- Job: carries a 1,000 kg robot arm with 165 kg of payload. 300 a year.
- Datum: the arm's vertical axis and the floor.
- Reducer: its fixed face, Ø350, sits at height 170, with sixteen M16 threads on a 250 mm circle, reached from below. An 8 mm dowel, 155 in front of the axis, clocks it. Its grease, held in by an O-ring at radius 90, drains down at radius 63. Its case, up to Ø424, turns above that.
- On the axis: a seal Ø110 × 12 under that face, round a turning cable tube of Ø90 that ends at height 150.
- The turret's underside turns at height 307. A stop finger sweeps outside radius 246, above height 236.
- The finger tips a dog, Ø50 over its buffer, 271 behind the axis, on a Ø20 pin at height 156, by 13° each way.
- Behind: an upright connector panel, 286 × 182. On one flank: two circuit boards, 68 × 80.
- Loads: 22 kN m of tilt under hard braking, 7,840 N m of twist.
- Feet within 750 mm square; dust and splashes.

The part is a drum, a deck, feet and two boxes in one, so it is sand cast in ductile iron and milled only where something seats.

The deck is 30 mm thick and takes the reducer in a shallow Ø350 recess, which centres it. The drum is Ø480 at the top, so the finger passes outside it. Its wall is about 20 mm at the rim and thicker toward the deck.

Lower down the drum flares into a 660 mm plate with four feet, 28 mm thick. Only the feet touch the floor; between them the underside is 6 mm clear, so a high spot in the middle of the floor can't lift it. Eight anchor holes lie far out in the feet. The worst anchor, 356 mm from the axis, then pulls 22 kN m × 356 / 508,100 mm² = 15.4 kN, which suits M20.

The connector box grows out of the rear on a neck, which carries the dog's pocket, whose walls lean 13°. A wall parts the box from the open underside, and four studs round its window take a closing plate.

CAD program (build123d, mm):

```python
"""Base."""

import math
from collections import namedtuple
from functools import cache
from types import SimpleNamespace as Sizes
from build123d import *

STOCK = 3  # on the machined faces of castings
DRAFT = 1.5
LEAD = 0.6  # lead-in chamfer of seats and shaft ends
PITCH = {3: 0.5, 4: 0.7, 5: 0.8, 6: 1, 8: 1.25, 10: 1.5, 12: 1.75, 16: 2, 20: 2.5}
TAP_DRILL = {3: 2.5, 4: 3.3, 5: 4.2, 6: 5, 8: 6.8, 10: 8.5, 12: 10.2, 16: 14, 20: 17.5}
CLEAR = {3: 3.4, 4: 4.5, 5: 5.5, 6: 6.6, 8: 9, 10: 11, 12: 13.5, 16: 17.5}
POINT, TWIST = 0.18, 0.3  # height of a 140 and a 118 degree drill point, in diameters
CUTTER = 10  # radius that facing leaves in corners
CUT = Mode.SUBTRACT


def up(z, x=0, y=0):
    return Plane((x, y, z), (1, 0, 0), (0, 0, 1))


def down(z, x=0, y=0):
    return Plane((x, y, z), (1, 0, 0), (0, 0, -1))


def near(y, x=0, z=0):
    return Plane((x, y, z), (1, 0, 0), (0, -1, 0))


def front(x, y=0, z=0):
    return Plane((x, y, z), (0, 1, 0), (1, 0, 0))


def rear(x, y=0, z=0):
    return Plane((x, y, z), (0, -1, 0), (-1, 0, 0))


def radial(r, angle, z):
    return Plane((*polar(r, angle), z), (0, 0, 1), (*polar(1, angle), 0))


def polar(r, angle):
    return r * math.cos(math.radians(angle)), r * math.sin(math.radians(angle))


def ring(pcd, count, start=0):
    return [polar(pcd / 2, start + 360 * k / count) for k in range(count)]


def corners(x, y, at=(0, 0)):
    return [(at[0] + i * x, at[1] + j * y) for i, j in ((1, 1), (-1, 1), (-1, -1), (1, -1))]


def both(half):
    """A closed outline from its right half."""
    return [*half, *((-p[0], *p[1:]) for p in reversed(half) if p[0])]


def outline(points):
    """A face through corners (x, y), (x, y, radius) or (x, y, -chamfer)."""
    runs = []
    for before, p, after in zip([points[-1], *points], points, [*points[1:], points[0]]):
        c = Vector(p[:2])
        if len(p) < 3 or not p[2]:
            runs.append([c])
            continue
        a, b = (Vector(before[:2]) - c).normalized(), (Vector(after[:2]) - c).normalized()
        half = math.acos(a.dot(b)) / 2
        if p[2] < 0:
            runs += [[c - a * p[2]], [c - b * p[2]]]
            continue
        runs.append([c + a * (p[2] / math.tan(half)), c + (a + b).normalized() * (p[2] / math.sin(half) - p[2]), c + b * (p[2] / math.tan(half))])
    edges = []
    for run, following in zip(runs, [*runs[1:], runs[0]]):
        if len(run) == 3:
            edges.append(Edge.make_three_point_arc(*run))
        if (run[-1] - following[0]).length > 1e-6:
            edges.append(Edge.make_line(run[-1], following[0]))
    return Face(Wire(edges))


def box(x0, y0, x1, y1, r=0):
    return [(x0, y0, r), (x1, y0, r), (x1, y1, r), (x0, y1, r)]


def disc(d, at=(0, 0)):
    return Face(Wire.make_circle(d / 2, up(0, *at)))


def oval(x0, r0, x1, r1):
    """Two circles on the x axis, and the lines that touch both."""
    lean = math.degrees(math.acos((r0 - r1) / (x1 - x0)))
    a, b = Vector(x0, 0), Vector(x1, 0)
    a0, a1, b0, b1 = a + polar(r0, lean), a + polar(r0, -lean), b + polar(r1, lean), b + polar(r1, -lean)
    return Face(Wire([Edge.make_three_point_arc(a0, (x0 - r0, 0), a1), Edge.make_line(a1, b1), Edge.make_three_point_arc(b1, (x1 + r1, 0), b0), Edge.make_line(b0, a0)]))


def sketch(shape):
    return outline(shape) if isinstance(shape, list) else shape


def pad(shape, on, height, mode=Mode.ADD):
    extrude(on * sketch(shape), height, dir=on.z_dir, mode=mode)


def pocket(shape, on, depth):
    pad(shape, on, -depth, CUT)


def blend(*sections, mode=Mode.ADD):
    """A ruled loft through (outline, plane) pairs."""
    add(Solid.make_loft([(on * sketch(shape)).outer_wire() for shape, on in sections], ruled=True), mode=mode)


def boss(x0, y0, x1, y1, r, on, height, lean=DRAFT, crown=0):
    """A block with round corners that narrows as it rises; crown: the radius of its top edges."""
    d = height * math.tan(math.radians(lean))
    with BuildPart(mode=Mode.PRIVATE) as block:
        blend((box(x0, y0, x1, y1, r), on), (box(x0 + d, y0 + d, x1 - d, y1 - d, r), on.offset(height)))
        if crown:
            fillet(faces().sort_by(Axis(on.origin, on.z_dir))[-1].edges(), crown)
    add(block.part)


def lathe(profile, on=Plane.XY):
    """The solid that a profile of (radius, height) sweeps about the plane's normal."""
    return Solid.revolve(Plane.XZ * sketch(profile), 360, Axis.Z).moved(on.location)


def spin(profile, on=Plane.XY, mode=Mode.ADD):
    add(lathe(profile, on), mode=mode)


Holes = namedtuple("Holes", "on spots d depth thread length pitch end point", defaults=(POINT,))
Seat = namedtuple("Seat", "on d depth lead island angle", defaults=(LEAD, 0, 45))
Flat = namedtuple("Flat", "on x0 y0 x1 y1 lift", defaults=(2 * STOCK,))
NOTCH = Sizes(wide=6, deep=6, inside=5, outside=5)  # in the rim of a link: a gauge blade drops into the notches of both links where the axis is mastered
Notch = namedtuple("Notch", "on r angle size", defaults=(NOTCH,))
DOWEL = Sizes(d=8, deep=10)  # clocks each case and each carrier of a reducer to its link


def drilled(on, spots, d, depth, end="through", point=POINT):
    """Plain holes; end is "through", "point", "flat" (a counterbore) or "reamed"."""
    return Holes(on, spots, d, depth, 0, 0, 0, end, point)


def tapped(on, spots, m, length, through=False):
    return Holes(on, spots, TAP_DRILL[m], length + (0 if through else 3 * PITCH[m]), m, length, PITCH[m], "through" if through else "point")


def port(on, m, wall, pitch=1.5, point=0):
    """The hole of a taper plug."""
    return Holes(on, [(0, 0)], m - pitch, wall, m, wall if wall < 1.2 * m else max(0.7 * m, 12), pitch, "port", point)


def dowel_hole(on, *spots):
    return drilled(on, list(spots), DOWEL.d, DOWEL.deep + 2, "reamed")


def machine(*features):
    """Cuts flats, notches and round seats, then holes."""
    holes = []
    for f in features:
        if isinstance(f, Flat):
            pad(box(f.x0, f.y0, f.x1, f.y1, CUTTER), f.on, f.lift, CUT)
        elif isinstance(f, Notch):
            pocket(oval(f.r - f.size.inside, f.size.wide / 2, f.r + f.size.outside, f.size.wide / 2).rotate(Axis.Z, f.angle), f.on, f.size.deep)
        elif isinstance(f, Seat):
            r = f.d / 2
            mouth = [(r, -f.lead / math.tan(math.radians(f.angle))), (r + f.lead, 0)] if f.lead else [(r, 0)]
            spin([(f.island / 2, 0), (f.island / 2, -f.depth), (r, -f.depth), *mouth], f.on, CUT)
        else:
            r, m = f.d / 2, f.thread / 2
            mouth = [(m + 6, 3), (m, -3)] if f.end == "port" else [(m or r, 0)]
            step = [(m, -f.length), (r, -f.length)] if 0 < f.length < f.depth else []
            floor = [(m if m and not step else r, -f.depth), (0, -f.depth - f.point * f.d * (f.end in ("point", "reamed", "port")))]
            hole = lathe([(0, mouth[0][1]), *mouth, *step, *floor])
            holes += [hole.moved(f.on.location * Pos(*spot)) for spot in f.spots]
    if holes:
        add(holes, mode=CUT)


J1_REDUCER = Sizes(flange_d=424, flange=40, body_d=390, body=82, core_d=350, out_d=350, face=142, input_d=180, ratio=44, case_pin=polar(198, 92), out_pin=(155, 0),
                   case_m=12, case_spots=[polar(198, 2 + 9 * k) for k in (5, 6, *range(14, 25), *range(28, 37))], out_m=16, out_spots=ring(250, 16, 11.25))
PLUG = 20
BASE = Sizes(half=330, clip=70, foot=150, waist=300, plate=28, relief=6, top=290, deck=170, under=140, seal_d=110, seal=12, bore=94, blend=(266, 62), foot_fillet=40, fillet=6)
DRUM = [(240, 287), (243, 215), (249, 140), (268, 68), (297, 27)]
DRUM_ROOM = [(0, -20), (270, -20), (268, 14, 20), (228, 90, 60), (226, BASE.under - STOCK, 12), (43, BASE.under - STOCK), (43, BASE.deck + 4),
             (217, BASE.deck + 4, 10), (220, BASE.top + 20), (0, BASE.top + 20)]
REAR_BOX = Sizes(back=-477, front=-370, half=162, top=215, neck=142, neck_top=166, ridge=58, pad=219, wall=16, mouth=(-120, 42, 120, 180), screws=[*corners(134, 82, (0, 111)), (0, 29), (0, 193)])
SIDE_BOX = Sizes(face=-311, half=99, low=14, top=135, mid=75, back=-262, mouth=(-78, 29, 78, 121), screws=corners(88, 51, (0, 75)), mid_x=38, cable=(0, 75))
BOARD = Sizes(width=68, height=80, thick=1.6, holes=corners(29, 35), standoff=10)
GROMMET = Sizes(hole=25, d=25.6, lip=31, long=12, lead=5, ways=(8.4, 2.8, -2.8, -8.4))
DOG = Sizes(x=-271, pivot=156, d=34, low=-18, top=110, swing=13, pin=20, pin_long=90, keeper=18, play=0.1, block=-318, sleeve_d=50, sleeve=36, sleeve_low=22)
DRAIN = Sizes(r=249, z=155, wall=24, inner=63)  # outlet of the J1 grease, through the deck to the far side
ANCHORS = [spot for a, b in ((295, 200), (200, 295)) for spot in corners(a, b)]
BASE_PINS = [(262, 262), (-262, -262)]
EARTH_X = -312
BULKHEAD = Sizes(x=-277, mid=72, window=(-70, -37, 70, 37), plate=(-98, -47, 98, 47), screws=corners(86, 22), stud_d=13, stud=4, foam=6, gland=(-10, 0), grommet=(52, 0))
BULKHEAD_FACE = rear(BULKHEAD.x, 0, BULKHEAD.mid)
EYES = Sizes(m=20, spots=corners(232, 232), d=48, top=32)  # four DIN 580 eyebolts in the feet lift the whole robot
BASE_CUTS = dict(
    feet=[Flat(down(0), x - 110, y - 110, x + 110, y + 110, STOCK + 1) for x, y in corners(235, 235)],
    under_deck=Seat(down(BASE.under - STOCK - 1), 290, STOCK + 1, 0),
    carrier_seat=Seat(up(BASE.deck + 4), J1_REDUCER.out_d, 4),
    seal_seat=Seat(up(BASE.deck), BASE.seal_d, BASE.seal),
    sleeve_bore=Seat(up(BASE.deck - BASE.seal), BASE.bore, BASE.deck - BASE.seal - BASE.under, 0),
    earth_pad=Flat(up(REAR_BOX.pad), -340, -45, -280, 45),
    eye_faces=[Seat(up(EYES.top + STOCK + 1, *spot), EYES.d + 4, STOCK + 1, 0) for spot in EYES.spots],
    notch=Notch(up(BASE.top), DRUM[0][0], 135),
    side_face=Flat(near(SIDE_BOX.face), -125, -20, 125, 160, 12),
    rear_face=Flat(rear(REAR_BOX.back), -190, -20, 190, 240, 12),
    carrier_holes=drilled(down(BASE.under), J1_REDUCER.out_spots, CLEAR[16], BASE.deck - BASE.under),
    anchors=drilled(down(0), ANCHORS, 24, BASE.plate + 2),
    pins=drilled(down(0), BASE_PINS, 20, BASE.plate + 2),
    dog_hole=drilled(rear(DOG.block, 0, DOG.pivot), [(0, 0)], DOG.pin, DOG.pin_long - 1, "reamed", TWIST),
    keeper_hole=tapped(rear(DOG.block, DOG.keeper, DOG.pivot), [(0, 0)], 8, 20),  # the screw's wide washer laps over the end of the dog's pin
    carrier_pin=dowel_hole(up(BASE.deck), J1_REDUCER.out_pin),
    eye_holes=tapped(up(EYES.top), EYES.spots, EYES.m, EYES.top, True),
    harness_holes=tapped(BULKHEAD_FACE.offset(BULKHEAD.stud), BULKHEAD.screws, 6, 14),
    earth_hole=tapped(up(REAR_BOX.pad), [(EARTH_X, 0)], 6, 14),
    side_screws=tapped(near(SIDE_BOX.face), SIDE_BOX.screws, 5, 12),
    rear_screws=tapped(rear(REAR_BOX.back), REAR_BOX.screws, 5, 12),
    board_holes=tapped(near(SIDE_BOX.back), [(side * SIDE_BOX.mid_x + x, SIDE_BOX.mid + y) for side in (-1, 1) for x, y in BOARD.holes], 3, 8),
    battery_way=drilled(near(SIDE_BOX.back), [SIDE_BOX.cable], GROMMET.hole, 34),
    tag_holes=tapped(near(-REAR_BOX.half - 6), [(-430, 30), (-430, 60)], 6, 12),
    well=port(radial(244, -83, 189), PLUG, 30),
    drain=port(radial(DRAIN.r, 90, DRAIN.z), PLUG, DRAIN.wall, point=TWIST),
    drain_way=drilled(radial(DRAIN.r - DRAIN.wall, 90, DRAIN.z), [(0, 0)], 14, DRAIN.r - DRAIN.wall - DRAIN.inner + 1, "point", TWIST),
    drain_mouth=drilled(up(BASE.deck), [(0, DRAIN.inner)], 8, BASE.deck - DRAIN.z, "point", TWIST))


@cache
def base_shell():
    b, r, s = BASE, REAR_BOX, SIDE_BOX
    with BuildPart() as shell:
        with BuildSketch(Plane.XZ):
            with BuildLine():
                Spline(*DRUM)
                Polyline(DRUM[-1], (DRUM[-1][0], b.relief), (0, b.relief), (0, b.top), (DRUM[0][0] - 3, b.top), DRUM[0])
            make_face()
        revolve(axis=Axis.Z)
        # the battery box and the neck of the connector box, both blended into the drum
        cheek = lambda lean: both([(s.half + 2, b.relief), (s.half - 1, s.top - lean, 12)])
        hood = lambda half, top: both([(half, b.relief), (half - 4, top, 18)])
        neck = ((r.front - 10, 6, r.top - 3), (r.front + 20, 1, 186), (r.front + 60, 0, r.neck_top + 3), (-170, 0, r.neck_top))
        for sections in ([(cheek(0), near(-200)), (cheek(1), near(s.face - STOCK))], [(hood(r.neck + w, z), front(x)) for x, w, z in neck]):
            blend(*sections)
            fillet([e for e in shell.edges(Select.NEW) if e.center().Z > b.relief + 1], b.fillet)
        lobe = [(b.waist, b.foot - 40, 30), (b.half, b.foot, 20), (b.half, b.half - b.clip, 30), (b.half - b.clip, b.half, 30), (b.foot, b.half, 20), (b.foot - 40, b.waist, 30)]
        plan = [(*polar(math.hypot(x, y), a + math.degrees(math.atan2(y, x))), radius) for a in (0, 90, 180, 270) for x, y, radius in lobe]
        with BuildPart():  # the plate, into which the drum runs out
            spin([(0, b.relief), (2 * b.half, b.relief), (2 * b.half, b.plate), (DRUM[-1][0] - 2, b.plate, b.foot_fillet), b.blend, (0, b.blend[1])])
            blend((plan, up(b.relief)), ([(0.99 * x, 0.99 * y, radius) for x, y, radius in plan], up(70)), mode=Mode.INTERSECT)
        for a in (0, 90, 180, 270):
            sole = [(b.half - 1, b.foot, 10), (b.half - 1, b.half - b.clip, 30), (b.half - b.clip, b.half - 1, 30), (b.foot, b.half - 1, 10), (b.foot, 245, 10), (245, b.foot, 10)]
            pad(outline(sole).rotate(Axis.Z, a), up(b.relief), -b.relief - STOCK)
        for spot in EYES.spots:
            pad(disc(EYES.d, spot), up(b.relief), EYES.top + STOCK - b.relief)
        # connector box, and the ridge that carries the dog of the J1 stop
        boss(r.back - 8, -r.half, r.front, r.half, 16, up(b.relief), r.top - b.relief, 1, 14)
        pocket(box(-200, -20, 200, 240), front(r.back - STOCK), 20)
        pad(both([(r.ridge + 12, 150), (r.ridge, r.top + 1, 10)]), front(r.front - 20), 165)
        boss(-326, -26, -290, 26, 8, up(r.top - 5), r.pad + STOCK - r.top + 5, 3)
        blend((box(-443, b.relief, -417, 72, 5), near(-r.half + 8)), (box(-442, b.relief + 1, -418, 71, 5), near(-r.half - 6)))
    return shell.part


def dog_wall(z):
    """Half the width of the dog's pocket, so far above its pivot."""
    swing = math.radians(DOG.swing)
    return DOG.sleeve_d / 2 / math.cos(swing) + z * math.tan(swing)


@cache
def base_room():
    """What the cores leave open"""
    r, s = REAR_BOX, SIDE_BOX
    floor = BASE.relief + r.wall
    with BuildPart() as room:
        spin(DRUM_ROOM)
        pad(box(-s.half, BASE.relief, s.half, s.top, 10), near(s.back + 16), 40, CUT)
        pad(box(*r.mouth, 15), rear(r.back + 25), 60)
        pad(box(r.wall - r.half + 4, floor, r.half - r.wall - 4, r.top - r.wall, 12), front(r.back + 20), r.front - r.back - 20 - r.wall)
        pad(box(r.wall - r.neck + 4, floor, r.neck - r.wall - 4, r.neck_top - r.wall, 12), front(r.front - 25), BULKHEAD.x - r.front + 25)
        pad(box(r.wall - r.ridge, floor + 20, r.ridge - r.wall, r.top - r.wall - 3, 12), front(r.front - 25), BULKHEAD.x - r.front + 25)
        pad(box(-r.ridge, DOG.pivot - 34, r.ridge, r.top), front(DOG.block), 60, CUT)
        for d, low in ((DOG.d + 2, DOG.low - 6), (DOG.sleeve_d + 5, DOG.sleeve_low - 8)):
            pad(both([(dog_wall(z), DOG.pivot + z, 4) for z in (low, 74)]), front(DOG.x - d / 2), d)
        pad(box(*BULKHEAD.window, 12), BULKHEAD_FACE.offset(10), -110)
        for spot in BULKHEAD.screws:
            pad(disc(BULKHEAD.stud_d, spot), BULKHEAD_FACE, BULKHEAD.stud, CUT)
        pad(box(*s.mouth, 10), near(s.back), 85)
    return room.part


def cut_list(cuts):
    return [f for item in cuts.values() for f in (item if isinstance(item, list) else [item])]


shell = base_shell()
room = base_room()
cuts = BASE_CUTS

with BuildPart() as casting:
    add(shell)
    add(room, mode=CUT)
    machine(*cut_list(cuts))

result = casting.part
```
